On a child's walking toy, each leg hangs on a 2 mm steel rod that sticks out of the body. The leg has to run well outside the body, clear of a turning crank disc.

- Keep the leg's innermost plate, 3 mm plywood with a 2.2 mm hole, away from the rod's bearing. The faces are 7.1 mm apart, and the leg must keep a little end play.
- The leg rocks about 42 degrees once a second. It must not bind or wear into the wood.
- Nothing else comes within about 11 mm of the rod's axis there. The nearest is the head of the leg's ankle pin, as it swings past.
- Sideways pushes from a child's hand pass through it.
- It goes on by hand, either way round, without tools.
- Two per toy, 60,000 a year.

A loose tube on the rod is enough. Its length is 7 mm, which leaves 0.1 mm of end play in the 7.1 mm gap. The 2.2 mm bore turns freely on the 2 mm rod, so nothing has to be pressed or fixed.

The outside is 6 mm. That gives a wall 1.9 mm thick round the bore, enough to spread side pushes over the plywood. A tube only just larger than the 2.2 mm hole would dig in.

At 60,000 a year, injection moulding in ABS makes it in one shot with no cutting or deburring. The outside has 0.6 degrees of draft, the outer edge at one end is rounded by 0.3 mm, and both ends of the bore have a 0.3 mm chamfer, so a child can thread it on from either end.

The model, in build123d:

```python
"""Hip sleeve."""

from build123d import *

DRAFT = 0.6  # degrees, on moulded walls
LEAD_IN = 0.3
PLAY = 0.2  # in slots and pivots, and between the layers of a leg
PIN_D = 2
PIVOT_D = PIN_D + PLAY
SLEEVE_D, SLEEVE_L = 6, 7
d = SLEEVE_D
bore = PIVOT_D
length = SLEEVE_L
edge = 0.3

with BuildPart() as ring:
    with BuildSketch():
        Circle(d / 2)
    extrude(amount=length, taper=DRAFT)
    fillet(ring.edges().sort_by(Axis.Z)[-1], edge)
    Hole(bore / 2)
    chamfer([e for e in ring.edges().filter_by(GeomType.CIRCLE) if e.radius < bore / 2 + 0.01], LEAD_IN)

result = ring.part
```
